The fixed half of a small outrunner motor needs a body that holds the wound stator, carries two ball bearings of 1.5 x 4 x 2 mm and bolts to a drone's arm. Heights count from its mounting face: the stator, bore 5.5 mm, must sit from 3.1 to 8.1 mm with its coils hanging up to 0.6 mm lower, the upper bearing ends at 8.5 mm, and a rotating steel ring 14.4 mm across begins at 2.7 mm. Three motor leads, each 1 mm thick, run out side by side under that ring, between two of the screws. Four M2 screws on a 9 mm circle reach 2 mm in from below, and a clip 3 mm wide is slid on to the shaft sideways under the lower bearing; the rotor turns at 50,000 rpm, pulls upward with 1.4 N and reacts 12 mN m, and 12,000 bases are needed a year.

Two bearings and a stator have to share one axis within hundredths of a millimetre, so I turn the base from 7075 bar, then mill and tap the foot.

The tube is 5.46 mm outside, which leaves 0.04 mm on diameter for the stator's adhesive. A 6.2 mm shoulder sets its height of 3.1 mm. Both bearing seats are bored to 3.99 mm for a light press. Between them the bore narrows to 3.3 mm and gives each bearing a stop, and the wall round the seats is still 0.7 mm. The bearings' centres end up 6.5 mm apart. The lower one lies flush with the foot, so the clip can slide across.

The foot is 2 mm thick, all the depth that the screws use, and stays 0.7 mm below the turning ring. Four lobes leave 0.8 mm round each thread; the metal between them is milled away to save mass and to let the leads out, as 1 mm leads would not pass through the 0.7 mm above the foot. Small chamfers lead bearings and stator in.

The model, in CadQuery:

```python
"""Motor base."""

import math
import cadquery as cq

M2 = 2
MOTOR_PCD = 9
BASE_T, BASE_R, LOBE_R, LOBE_BLEND_R = 2, 3.8, 1.8, 0.8
BASE_TUBE_D, BASE_SHOULDER_D, BASE_BORE_D, BASE_H = 5.46, 6.2, 3.3, 8.5
BEARING_D = 4
BEARING_W = 2
BEARING_SEAT_D = BEARING_D - 0.01
BEARING_Z = (0, BASE_H - BEARING_W)  # the lower one lies flush, so that the clip slides on across the foot
STATOR_Z = 3.1
LEAD_IN = 0.1


def cylinder(d, h, z=0):
    return cq.Workplane("XY", origin=(0, 0, z)).circle(d / 2).extrude(h)


def motor_screw_places():
    return cq.Workplane("XY").polarArray(MOTOR_PCD / 2, 45, 360, 4)


def base_plate():
    return (
        cylinder(2 * BASE_R, BASE_T)
        .union(motor_screw_places().circle(LOBE_R).extrude(BASE_T))
        .edges("|Z")
        .filter(lambda e: abs(math.hypot(e.Center().x, e.Center().y) - BASE_R) < 0.01 and abs(e.Center().y) > 0.01)
        .fillet(LOBE_BLEND_R)
    )


base = (
    base_plate()
    .union(cylinder(BASE_SHOULDER_D, STATOR_Z))
    .union(cylinder(BASE_TUBE_D, BASE_H))
    .cut(cylinder(BASE_BORE_D, BASE_H))
)
for z in BEARING_Z:
    base = base.cut(cylinder(BEARING_SEAT_D, BEARING_W, z))

base = (
    base.edges("%CIRCLE and (<Z or >Z)")
    .filter(lambda e: e.Center().z > BASE_T or abs(e.radius() - BEARING_SEAT_D / 2) < 0.01)
    .chamfer(LEAD_IN)
    .cut(motor_screw_places().circle(M2 / 2).extrude(BASE_T))
)

result = base
```
